- Closes the top and nose of a mini quadcopter and holds its two headlights.
- Sizes in mm from the rotor square's centre at floor level; nose toward -y.
- Frame rim at z 33.6; inner wall faces at x ±16.2 and y 31.6.
- The frame's front ears carry the folding arms: up to 9.6 wide, as high as the rim, round-ended about (±25.8, -31) and pointing 36° forward of sideways. The canopy's skirt ends at them.
- The frame's nose floor is 1.0 thick with its underside at z 23.5, and turns up at 45° from y -39.3. The skirt closes round its edge, which lies 1.3 inside the canopy's outline.
- Four 1.4 screws rise at (±14, -17.5) and (±14, 14), through a deck whose top is z 24.5, to z 28.5.
- Power button at (0, 2): diameter 9.2, flange 11 with its top at z 36.25, travel 0.25. Its flange has a 1.5 notch at (0, 7.7) that must stop it turning.
- Headlights: 3 mm lamps with 3.8 flanges, at (±14.5, -40.6, 28.6), facing 45° outward.
- Pressure sensor top at (-6.6, 8.6, 28.55), to be covered by a 3 thick foam pad squeezed by 0.8.
- Propeller blades sweep above z 38.5.
- Crash knocks; 200,000 needed yearly.

The blades set the ceiling: the roof peaks near z 37.8, about 0.7 mm below them. It is moulded ABS, 1.0 mm thick.

- Lips hang 1.3 mm below the rim, 0.19 mm inside the frame's walls, and locate the canopy sideways and rearward before its screws go in. Forward, the peg in the button's notch stops it after 0.17 mm, and the lamp pads meet the frame's 45° chin after 0.21 mm.
- Four posts reach down to the deck. Their 1.15 mm pilots give each screw 4 mm of grip, and none of these screws shows on top.
- The button's hole is 9.7 mm, 0.25 mm clear all round. A 1.2 mm peg stands in the flange's notch and still reaches it when the button is down.
- Each lamp has a 3.2 mm hole and a slotted pad behind it for its flange. The holes run 45° sideways, so each needs a slide; the pads draw with the core.
- A hollow post ends at z 30.75 and presses the foam to 2.2 mm on the sensor.
- Solid lamp pads would be 2.7 mm thick, and screw posts with pilots only as deep as their screws need would be solid above z 29.5, so the 1.0 mm skin would show sink marks over them. Each pad is therefore 4.5 mm wide with a 3.3 mm slot from top to bottom. That leaves two ribs, 0.5 to 0.6 mm thick, which each catch 0.27 mm of the flange. The posts' pilots run on up to the skin. The pins that core them are about 11 mm long and at most 1.15 mm thick, slender enough to bend, so make them inserts that can be changed. Posts and lips still meet the skin with walls of 1.0 to 1.1 mm, so the roof has a fine matt texture to hide the fainter marks that they leave.

The part in CadQuery (millimetres):

```python
"""Canopy. Its roof has a fine matt texture."""

import math
import cadquery as cq

WALL = 1.0
DRAFT, RIB_DRAFT = 1.0, 0.6
PILOT_D = 1.15
BOSS_D = 3.1
BELLY = 11
SPLIT = 23.5
RIM = 33.6
DECK = SPLIT + WALL
POD_TOP, HUB_TOP = 37.3, 45.1
PIVOT_X = 25.8
PIVOT_Y = 31
SPREAD = 36
WAIST = 17.2
HULL = [(14.2, -28.9), (WAIST, -20), (WAIST, 18), (14.2, 32.6)]
NOSE, SHOULDER, WING = (10.8, -44.5), (19.5, -35.8), (20.2, -14.5)
CANOPY = [NOSE, SHOULDER, WING, (17.5, -11.1), (17.5, 15), (14.8, 33.1)]  # the nose leans back 1 degree
NOSE_BOW, CROWN, CHIN_Y, CORNER_R = 0.7, 0.25, -39.3, 1.5
FACET_X, CREASE = 22, 0.3
ROOF = [(-47, 10.6, 34.6, 33.6), (-34, 11, 36.1, 34), (-20, 11.4, 37.1, 34.4),  # y, crease x and z, z at FACET_X
        (-4, 11.7, 37.5, 34.6), (15, 11.7, 37.2, 34.3), (35, 11.3, 36.1, 33.2)]
SCOOP = [(-18, 13.9, 36.1), (15, 13.9, 36.1), (35, 12.1, 35.4)]                # y, x and z of the scoop's upper edge
SCOOP_SLOPE, WING_SWEEP = 24, 52
SKIRT_GAP = 0.15
LIP_DROP, SIDE_LIP, TAIL_LIP = 1.3, (-8, 9), 9
SHELL_SCREWS = [(s * 14, y) for y in (-17.5, 14) for s in (1, -1)]
EAR_R = 4.8
LAMP_AT = (14.5, -40.6, 28.6)
LAMP_HOLE_D = 3.2
LAMP_SUNK = 2.7
LAMP_PAD_W, LAMP_SLOT_W = 4.5, 3.3          # leaves two thin ribs for the flange
BUTTON_Y = 2
BUTTON_D = 9.2
BUTTON_GAP = 0.25
BUTTON_FLANGE = (11, 35.25)                 # diameter and underside
BUTTON_KEY_D, BUTTON_KEY_R = 1.2, 5.7
STROKE = 0.25
BOARD_T = 0.8
FLIGHT_Z = 26.8
FLIGHT_TOP = FLIGHT_Z + BOARD_T
BAROMETER_AT = (-6.6, 8.6)
BAROMETER = (2, 2.5, 0.95)
PAD = (4.5, 4.5, 3)
PAD_Z, PAD_POST_D = FLIGHT_TOP + BAROMETER[2] - 0.8, 4.2  # the foam is squeezed 0.8 on the sensor


def tan(angle):
    return math.tan(math.radians(angle))


def sin(angle):
    return math.sin(math.radians(angle))


def cos(angle):
    return math.cos(math.radians(angle))


def plan(half, z, inset=0.0, bow=0.0, radius=0.0):
    """An outline at height z that is symmetric about x = 0; bow arches its front, and radius rounds its corners."""
    corners = [*half, *[(-x, y) for x, y in reversed(half)]]
    outline = cq.Workplane(origin=(0, 0, z)).polyline(corners)
    if bow:
        outline = outline.threePointArc((0, half[0][1] - bow), corners[0])
    outline = outline.close()
    if inset:
        outline = outline.offset2D(-inset, "intersection")
    if radius:
        wire = outline.val()
        rounded = wire.fillet2D(radius, wire.Vertices())
        outline = cq.Workplane(origin=(0, 0, z)).add(rounded).toPending()
    return outline


def drafted(outline, z, draft=DRAFT):
    """A level outline drawn up or down to height z, narrowing on the way."""
    base = outline.plane.origin.z
    prism = outline.extrude(abs(z - base), taper=draft)
    if z < base:
        prism = prism.mirror("XY", (0, 0, base))
    return prism


def rib(x0, x1, y0, y1, z0, z1):
    """A block or pocket that narrows from z0 to z1."""
    outline = cq.Workplane(origin=((x0 + x1) / 2, (y0 + y1) / 2, z0)).rect(abs(x1 - x0), abs(y1 - y0))
    return drafted(outline, z1, RIB_DRAFT)


def peg(points, d, z0, z1):
    """Posts or holes that narrow from z0 to z1."""
    height = abs(z1 - z0)
    cone = cq.Solid.makeCone(d / 2, d / 2 - height * tan(RIB_DRAFT), height,
                             cq.Vector(0, 0, z0), cq.Vector(0, 0, 1 if z1 > z0 else -1))
    return cq.Workplane().pushPoints(points).eachpoint(lambda loc: cone.moved(loc))


def beyond(origin, normal):
    """All that lies on the side of an upright plane that its normal points to."""
    return cq.Workplane(cq.Plane(origin, (0, 0, 1), normal)).rect(300, 300).extrude(150)


EAR = cq.Location((PIVOT_X, -PIVOT_Y, 0), (0, 0, 1), -SPREAD)  # x runs along the open arm, y to the side that it folds to


def canopy_body(inset):
    """The faceted hood as a solid, or the room that lies inset inside it."""
    sections = []
    for y, x, z in SCOOP:
        x, z = x - inset, z - 0.65 * inset
        sections.append(
            cq.Workplane("XZ", origin=(0, y, 0))
            .polyline([(x, z), (x + 9, z - 9 * tan(SCOOP_SLOPE)), (x + 9, z + 4), (x - 0.6, z + 4)])
            .close()
            .val()
        )
    scoop = cq.Workplane(obj=cq.Solid.makeLoft(sections, True)).intersect(
        beyond((WING[0] - 0.05, WING[1] - 1.6 * inset, 0), (sin(WING_SWEEP), cos(WING_SWEEP), 0))
    )

    sections = []
    for y, x, z, edge in ROOF:
        x, z, edge = x - 0.3 * inset, z - inset, edge - 1.03 * inset
        side = [(x, z), (x + CREASE, z - CREASE), (FACET_X, edge), (FACET_X, BELLY)]
        sections.append(
            cq.Workplane("XZ", origin=(0, y, 0))
            .polyline([*side, *[(-u, v) for u, v in reversed(side)]])
            .threePointArc((0, z + CROWN), (x, z))
            .close()
            .val()
        )
    return (
        cq.Workplane(obj=cq.Solid.makeLoft(sections))
        .intersect(drafted(plan(CANOPY, SPLIT - 1, inset, NOSE_BOW, 0 if inset else CORNER_R), HUB_TOP))
        .cut(scoop)
        .cut(scoop.mirror("YZ"))
    )


def under_chin(rise=0.0):
    """All that lies under the nose's floor and its 45 degree chin."""
    knee = (CHIN_Y + rise * tan(22.5), SPLIT + rise)
    return (
        cq.Workplane("YZ")
        .polyline([(knee[0] - 8, knee[1] + 8), (-70, knee[1] + 8), (-70, 0), (70, 0), (70, knee[1]), knee])
        .close()
        .extrude(50, both=True)
    )


def under_canopy():
    """All that lies under the canopy's rim: the skirt ends at the front ears."""
    start, end = [(EAR * cq.Location((u, -EAR_R - SKIRT_GAP, 0))).toTuple()[0] for u in (20, -12)]
    return drafted(plan([end[:2], start[:2], (start[0], 70)], 0), RIM, 0).union(under_chin())


def lamp_seat(side):
    """z points out of the nose's side facet, from the face that the lamp's flange bears on."""
    x, y, z = LAMP_AT
    facet = cq.Plane((side * x, y, z), (1, side, 0), (side, -1, 0))
    return cq.Workplane(facet).workplane(offset=-LAMP_SUNK)


# screw posts
inside = peg(SHELL_SCREWS, BOSS_D + 0.1, POD_TOP, DECK).combine()
inside = inside.cut(peg(SHELL_SCREWS, PILOT_D, DECK, POD_TOP))  # up to the skin, which would sink over a solid post
# keeps the button from turning
inside = inside.union(peg([(0, BUTTON_Y + BUTTON_KEY_R)], BUTTON_KEY_D, HUB_TOP - 7, BUTTON_FLANGE[1] - STROKE))
# carries the barometer's foam
inside = inside.union(peg([BAROMETER_AT], PAD_POST_D, POD_TOP, PAD_Z + PAD[2]))
inside = inside.cut(peg([BAROMETER_AT], PAD_POST_D - 2 * WALL, PAD_Z + PAD[2], POD_TOP))
lip = WAIST - WALL - SKIRT_GAP  # locating lips
for side in (1, -1):
    inside = inside.union(rib(side * (lip - WALL), side * lip, *SIDE_LIP, POD_TOP, RIM - LIP_DROP))
    seat = lamp_seat(side).plane.origin
    pad = rib(-LAMP_PAD_W / 2, LAMP_PAD_W / 2, -LAMP_SUNK, 0.1, POD_TOP - LAMP_AT[2], -LAMP_PAD_W / 2)  # lamp pads
    slot = rib(-LAMP_SLOT_W / 2, LAMP_SLOT_W / 2, -LAMP_SUNK - 1, 1, -LAMP_PAD_W / 2, POD_TOP - LAMP_AT[2])  # their slots
    inside = inside.union(pad.rotate((0, 0, 0), (0, 0, 1), 45 * side).translate(seat))
    inside = inside.cut(slot.rotate((0, 0, 0), (0, 0, 1), 45 * side).translate(seat))
lip = HULL[-1][1] - WALL - SKIRT_GAP
inside = inside.union(rib(-TAIL_LIP, TAIL_LIP, lip - WALL, lip, POD_TOP, RIM - LIP_DROP))
inside = inside.cut(under_chin(WALL + SKIRT_GAP).intersect(beyond((0, HULL[0][1], 0), (0, -1, 0))))
inside = inside.intersect(canopy_body(WALL / 2))

canopy = canopy_body(0).cut(canopy_body(WALL)).cut(under_canopy()).union(inside)
canopy = canopy.cut(
    cq.Workplane(origin=(0, BUTTON_Y, RIM)).circle(BUTTON_D / 2 + BUTTON_GAP).extrude(HUB_TOP - RIM)
)
for side in (1, -1):
    canopy = canopy.cut(lamp_seat(side).circle(LAMP_HOLE_D / 2).extrude(LAMP_SUNK + 1, both=True))

result = canopy
```
